Each fork of a pallet robot is built from two upright webs, with a thin top set flush between them. Design the web nearer the robot's middle, for both blade and upright. 400 a year.

Datum in mm: x from the mast's column centre, negative toward the tip; y from the centre line; z from the floor with the forks down.
- The fork's front face is at x = -125; the blade reaches 1,200 beyond it. A separate head closes the last 40.
- The top surface is at z = 88. Pallet openings end at z = 100.
- A chassis wall passes at y = 124; the web's inner face is at y = 131.
- A 12 mm carriage plate, rear face at x = -113, joins the upright from z = 112 up to z = 680.
- A plate for the lift chains meets the inner face at z = 560 to 580, back to x = -59.
- A fixed plate stands behind at x = -20.
- A sensor cable crosses at x = -55, z = 420, in a 24 mm bush.

This web carries 2.45 kN, 600 in front of the fork's face.

The heel, where blade meets upright, is the critical place. I cut the whole L from one 20 mm S355 plate by laser, so that no weld crosses it, and round its inner corner to 16 mm.

The blade is 68 mm deep at the heel, from z = 20 to 88 mm. Bending there is 2,450 × 612 / (20 × 68² / 6) = 97 MPa, without counting the fork's top. From 300 mm in front of the face the underside rises, to leave 30 mm of depth at x = -1,285 mm. The moment falls toward the tip, and a thin tip enters a pallet more easily.

The upright is 88 mm deep, from x = -113 to -25 mm, and keeps 5 mm from the fixed plate behind. Bending there is about 62 MPa. Above z = 600 mm, past the chain plate, its rear edge slopes in.

A 24 mm hole takes the cable's bush, and leaves 18 mm of metal to the rear edge.

CAD program (CadQuery, mm):

```python
"""Inner fork web. x and z are the brief's; y = 0 is the middle of the web's thickness, 141 from the robot's centre line."""

import cadquery as cq

PLATE = 12
BRIDGE_FRONT = -20
FORK_ANCHOR_Z = 560
FORK_L = 1200
FORK_TOP = 88
FORK_LOW = 20
WEB_T = 20
HEEL = -125
CARRIAGE_TOP = 680
FORK_TIP = HEEL - FORK_L
FORK_HEAD = 40
HEEL_R = 16
HUB_Z = 420
TIP_LEAD_X, TIP_LEAD_D = HEEL + 70, 24


def outline(*corners):
    """A web through corners (x, z), or (x, z, r) where the corner is rounded."""
    web = (
        cq.Workplane("XZ", origin=(0, WEB_T / 2, 0))
        .polyline([c[:2] for c in corners])
        .close()
        .extrude(WEB_T)
    )
    for x, z, r in [c for c in corners if len(c) == 3]:
        web = web.edges(cq.selectors.NearestToPointSelector((x, 0, z))).fillet(r)
    return web


def fork_web(*upright):
    """An L-shaped web: the tapered blade, and the corners of its upright from the rear to the top. No seam crosses its rounded heel."""
    tip, front, rear = FORK_TIP + FORK_HEAD, HEEL + PLATE, BRIDGE_FRONT - 5
    return outline(
        (tip, FORK_TOP),
        (tip, FORK_TOP - 30, 8),
        (HEEL - 300, FORK_LOW),
        (rear, FORK_LOW, 30),
        *upright,
        (front, CARRIAGE_TOP),
        (front, FORK_TOP, HEEL_R),
    )


rear = BRIDGE_FRONT - 5
tip_lead = (
    cq.Workplane("XZ", origin=(TIP_LEAD_X, WEB_T / 2, HUB_Z))
    .circle(TIP_LEAD_D / 2)
    .extrude(WEB_T)
)

result = fork_web((rear, FORK_ANCHOR_Z + 40, 20), (rear - 45, CARRIAGE_TOP, 8)).cut(tip_lead)
```
